Pucks that a training arm has picked up are dropped into an upright clear tube. The foot under that tube holds it on a slotted deck, and is the floor on which the pucks land.

From the tube's axis, on the deck:
1. The tube is 56 outside, 50 inside and 114 long. Its lower end stands 20 mm above the deck, and it lifts out by hand.
2. The deck's slot runs left to right, 22.25 mm behind the axis, and takes M4 nuts. Screws go in from above.
3. Keep within 50 mm of the axis; the deck's edge and other units lie beyond.
4. Pucks are 24 across and 15 high, weigh up to 100 g, and fall up to 180 mm. With the tube off, fingers must be able to take out the last one.

Sixty are needed a year, with no money for a mould.

With no mould allowed and several recesses in a round block, I print it in PETG. It stands on its base, and every recess opens upward, so it needs no supports.

The block is 76 mm across and 26 high. A socket of 56.4 mm, 6 deep, takes the tube with a little play, and leaves almost 10 mm of rim round it.

In the middle a well, 28 across and 4 deep with a rounded edge, gathers the first puck. It hides only 4 of the puck's 15 mm, so fingers still get hold of it.

The slot lies under the tube's floor, so the two M4 screws go down inside the socket, 14 mm apart. Their 8 mm counterbores leave 6 mm of plastic under the heads. A spare 4.5 mm hole goes through beside the well. The base edge is chamfered and the top rounded by 3 mm.

CAD program (FreeCAD, mm):

```python
"""Tube foot. The well is shallow, so that fingers get the first puck out."""

import math
import FreeCAD as App
import Part
from FreeCAD import Vector

CLEAR = {3: 3.4, 4: 4.5, 5: 5.5}
CBORE = {3: 6.0, 4: 8.0, 5: 9.0}
EDGE = 0.5  # lead-in chamfers
PLANKS = 4
SLOT_PITCH = 50
SLOT = [SLOT_PITCH / 2 + i * SLOT_PITCH for i in range(2 * PLANKS)]
ARM_Y = 129
BELT_ANGLE = 8
TUBE_REACH = 77
TUBE_D = 56
TUBE_Y = ARM_Y - TUBE_REACH * math.cos(math.radians(BELT_ANGLE))
TUBE_FOOT_D, TUBE_FOOT_H, TUBE_SOCKET, TUBE_WELL_D, TUBE_WELL_H, TUBE_FOOT_FLOOR = 76, 26, 6, 28, 4, 6
TUBE_SCREWS, TUBE_SPARE_HOLE = 7, (-20, 3)


def barrel(d, z0, z1):
    return Part.makeCylinder(d / 2, abs(z1 - z0), Vector(0, 0, min(z0, z1)))


def counterbored(size, sink, depth):
    return barrel(CBORE[size], 0, -sink).fuse(barrel(CLEAR[size], 0, -depth))


def rim(shape, d, z):
    return [
        e for e in shape.Edges
        if isinstance(e.Curve, Part.Circle)
        and abs(e.Curve.Radius - d / 2) < 1e-3
        and abs(e.Curve.Center.z - z) < 1e-3
    ]


floor = TUBE_FOOT_H - TUBE_SOCKET
foot = barrel(TUBE_FOOT_D, 0, TUBE_FOOT_H)
foot = foot.makeFillet(3, rim(foot, TUBE_FOOT_D, TUBE_FOOT_H))
foot = foot.makeChamfer(EDGE, rim(foot, TUBE_FOOT_D, 0))
foot = foot.cut(barrel(TUBE_D + 0.4, floor, TUBE_FOOT_H))
foot = foot.makeChamfer(EDGE, rim(foot, TUBE_D + 0.4, TUBE_FOOT_H))
foot = foot.cut(barrel(TUBE_WELL_D, floor - TUBE_WELL_H, floor))
foot = foot.makeFillet(2, rim(foot, TUBE_WELL_D, floor))
for x in (-TUBE_SCREWS, TUBE_SCREWS):
    screw = counterbored(4, floor - TUBE_FOOT_FLOOR, floor)
    foot = foot.cut(screw.translated(Vector(x, SLOT[1] - TUBE_Y, floor)))
foot = foot.cut(barrel(CLEAR[4], 0, TUBE_FOOT_H).translated(Vector(*TUBE_SPARE_HOLE, 0)))

result = foot
Part.show(result)
```
